Background: a cylinder tilts the tool of a demolition robot through a pair of rockers, one on either side of the arm. Each is pinned to the arm, pushed by the cylinder, and pulls or pushes a link.

For one rocker, with the arm's pin as datum:
- 30 mm pins at (0, 0) for the arm, (193, 55) for the cylinder and (275, 0) for the link.
- The cylinder gives 34 kN either way, shared by the pair.
- Bosses 107 mm wide run between the two rockers, whose inner faces are 108 mm apart.
- Hoses pass outside. Their guide hoops of 10 mm round bar are welded to the outer face, with feet at (75, 78), (172, 100) and (104, 18).
- A reinforcing ring may be welded outside at the cylinder's pin.
- The pins are clamped in the rockers and must not work loose.
- Exposed to rubble. 300 a year.

Three pins in one plane and a load in that plane call for a plain plate. I cut it from 12 mm S355, which takes the hoops' welds without special care.

At the cylinder's pin the bending is largest. It peaks where the cylinder pushes at 192 mm from the arm's pin and the link stands at about 58° to the line from its pin to the arm's, leaning away from the cylinder's pin. The link then answers 17 kN with 17 × 192 / (275 × sin 58°) = about 13.9 kN, and its line passes the cylinder's pin at 82 × sin 58° + 55 × cos 58° = 99 mm, so the moment is 13.9 × 99 = 1.38 kN m. The plate is about 92 mm deep there, less the 30 mm hole, which gives 84 MPa, a quarter of the steel's yield.

The thickness is set by the clamped pins: 17,000 / (30 × 12) = 47 MPa of bearing even without the ring, low enough that shocks don't stretch the holes.

The eyes have radii of 37 and 39 mm. The upper edge bows to about y = 105, so that the hoops' feet land on the plate. Large radii join everything. The pin holes are reamed after welding.

The part in build123d (millimetres):

```python
"""Rocker."""

import math
from build123d import *

def eye(centre, r):
    """In an outline: an arc of radius r about centre; a negative r is hollow."""
    return (*centre, r, "eye")


PIN = 30
ROCKER_L = 275
ROCKER_RAM = (193, 55)
ROCKER_T = 12
ROCKER = [eye((0, 0), 37), (72, 2, 150), (150, 20, 150), (225, 0, 85), eye((ROCKER_L, 0), 39), (262, 88, 110), (165, 110, 200), (50, 86, 160)]


def outline(points):
    """A face from corners (x, y), rounded corners (x, y, r) and eyes, which go anticlockwise."""
    count, spots = len(points), [Vector(*p[:2]) for p in points]
    radii, runs, edges = [p[2] if len(p) == 4 else 0 for p in points], [], []
    for k in range(count):
        step = spots[(k + 1) % count] - spots[k]
        out = step.normalized().rotate(Axis.Z, -math.degrees(math.acos((radii[k] - radii[(k + 1) % count]) / step.length)))
        runs.append([spots[k] + out * radii[k], spots[(k + 1) % count] + out * radii[(k + 1) % count], out.rotate(Axis.Z, 90)])
    for k, p in enumerate(points):
        before, after = runs[k - 1], runs[k]
        if len(p) == 3 and p[2]:
            back = p[2] * math.tan(math.radians(before[2].get_angle(after[2])) / 2)
            before[1], after[0] = spots[k] - before[2] * back, spots[k] + after[2] * back
        if len(p) > 2 and p[2]:
            edges.append(Edge.make_tangent_arc(before[1], before[2], after[0]))
    face = Face(Wire(edges + [Edge.make_line(a, b) for a, b, _ in runs if (b - a).length > 1e-6]))
    return face if face.normal_at().Z > 0 else -face


def disc(d, centre=(0, 0)):
    return Face(Wire.make_circle(d / 2, Plane((*centre, 0))))


def pad(face, start, end, plane=Plane.XY, mode=Mode.ADD):
    """Extrudes a sketch that lies on plane, from start to end along the plane's normal."""
    extrude(face.moved(plane.offset(start).location), end - start, dir=plane.z_dir, mode=mode)


def pocket(face, start, end, plane=Plane.XY):
    pad(face, start, end, plane, Mode.SUBTRACT)


def holes(d, centres, start=-2000, end=2000, plane=Plane.XY):
    extrude([disc(d, c).moved(plane.offset(start).location) for c in centres], end - start, dir=plane.z_dir, mode=Mode.SUBTRACT)


def plate(points, t, *drilled, windows=()):
    """A flat piece: its outline, then (diameter, centres) for each size of hole."""
    with BuildPart() as piece:
        pad(outline(points), 0, t)
        for window in windows:
            pocket(outline(window), 0, t)
        for d, centres in drilled:
            holes(d, centres)
    return piece.part


result = plate(ROCKER, ROCKER_T, (PIN, [(0, 0), ROCKER_RAM, (ROCKER_L, 0)]))
```
